- Covers the little-finger side of the wrist and hand, back and palm, in a therapy glove; carries an air distributor.
- x points to the thumb, y out of the back, z to the fingers. Hand surface, x,y from back round to palm, smooth between heights:
  - z 44: −6,6; −23,4; −33,−7; −33,−20; −23,−30; −6,−33
  - z 88: −5,6; −25,4; −34,−5; −33,−18; −21,−27; −2,−33
  - z 128: 0,6; −26,4; −34,−3; −32,−13; −19,−18; 2,−23
  - z 164: 5,6; −25,5; −31,0; −29,−9; −17,−12; 5,−12
- The other half meets it on the back at x = −9. In the palm the two must stay 2 mm apart, 45 mm below that seam.
- Distributor pad: 10 × 18 mm, centred at x −20, z 65.5.
- A back panel lies on it at y = 9, from z 110 up.
- Little knuckle at z 166 stays free; palm mostly bare.
- A closing flap is sewn to its palm side; the flap's hook tape grips the other half.
- Hose tug 20 N; sweat.
- 20,000 a year.

The piece has to follow a rounded hand edge without creases and spread a hose tug over the wrist. I use 3 mm loop-faced neoprene, the same cloth as the other half, warmed, stretched round a last of the hand and trimmed. On the back, 3 mm over skin at y = 6 brings its face to y = 9, where the panel lies.

One outline cuts both faces. Its straight edge at x = −9 runs from z 54.5 to 119, so it butts against the other half on the back. The last is turned 1.3° about that seam: over 45 mm this moves the palm edge back 1 mm, half of the gap.

Above z 119 the edge sweeps outward through a 50 mm radius to x = −28 at z 157. This leaves the palm bare and ends 9 mm short of the knuckle. The cuff edge slopes up from z 54.5 at the seam to about z 65 at the outer side.

CAD program (CadQuery, mm):

```python
"""Wrap wing, drawn as cut, with its edge at x = -9 on both faces. It is later swung onto the hand, which opens the gap in the palm."""

import math
import cadquery as cq

HAND_ROWS = {
    0: [(12, 5), (-6, 9), (-24, 5), (-36, -7), (-36, -21), (-24, -33), (-6, -37), (12, -33), (24, -21), (24, -7)],
    22: [(11, 4), (-6, 7), (-23, 4), (-34, -7), (-34, -21), (-23, -32), (-6, -35), (11, -32), (22, -21), (22, -7)],
    44: [(10, 4), (-6, 6), (-23, 4), (-33, -7), (-33, -20), (-23, -30), (-6, -33), (10, -31), (20, -22), (20, -7)],
    66: [(11, 4), (-6, 6), (-23, 4), (-33, -6), (-33, -19), (-22, -29), (-5, -33), (12, -33), (21, -25), (21, -8)],
    88: [(14, 4), (-5, 6), (-25, 4), (-34, -5), (-33, -18), (-21, -27), (-2, -33), (16, -35), (24, -26), (24, -8)],
    110: [(20, 4), (-3, 6), (-26, 4), (-34, -4), (-33, -15), (-20, -23), (1, -30), (20, -37), (30, -27), (29, -8)],
    128: [(26, 4), (0, 6), (-26, 4), (-34, -3), (-32, -13), (-19, -18), (2, -23), (22, -33), (34, -24), (35, -6)],
    146: [(32, 4), (3, 6), (-26, 4), (-32, -2), (-30, -11), (-18, -14), (4, -16), (24, -19), (37, -15), (40, -3)],
    164: [(37, 5), (5, 6), (-25, 5), (-31, 0), (-29, -9), (-17, -12), (5, -12), (27, -12), (41, -9), (44, -1)],
}
WRAP = 3
BACK_Y = 9  # inner face of back panel and finger strips
WRAP_SEAM_X = -9
PALM_GAP = 2
WRAP_DEPTH = 45
WING = [(-44, 69, 0), (-24, 58, 50), (WRAP_SEAM_X, 54.5, 0), (WRAP_SEAM_X, 119, 0), (-23, 136, 50), (-28, 157, 2), (-44, 157, 0)]
FAR = 120  # reaches through any piece


def through(rings):
    """A smooth solid through closed rings of points."""
    loops = [
        cq.Edge.makeSpline(
            ring,
            tangents=[(ring[1] - ring[-1]) * 0.53] * 2,
            periodic=True,
            parameters=list(range(len(ring) + 1)),
            scale=False,
        )
        for ring in rings
    ]
    return cq.Solid.makeLoft([cq.Wire.assembleEdges([loop]) for loop in loops])


def hand_rings(rows):
    return [[cq.Vector(x, y, z) for x, y in row] for z, row in rows.items()]


def pattern(outline):
    """Corners are x, z and the radius that rounds them."""
    points = [corner[:2] for corner in outline]
    cut = cq.Sketch().polygon(points + points[:1])
    for x, z, radius in outline:
        if radius:
            cut = cut.vertices(cq.selectors.NearestToPointSelector((x, z, 0))).fillet(radius).reset()
    return cut


# Each half of the wrap is swung a little about the back seam, so that their cut edges meet there and stand apart in the palm.
turn = math.degrees(math.atan(PALM_GAP / 2 / WRAP_DEPTH))

# The hand up to the knuckles gives a closed layer that thick
layer = (
    cq.Workplane(obj=through(hand_rings(HAND_ROWS)))
    .shell(WRAP)
    .rotate((WRAP_SEAM_X, BACK_Y, 0), (WRAP_SEAM_X, BACK_Y, 1), turn)
)

cloth = (
    cq.Workplane("XZ", origin=(0, FAR, 0))
    .placeSketch(pattern(WING))
    .extrude(2 * FAR)
    .intersect(layer)
)

result = cloth
```
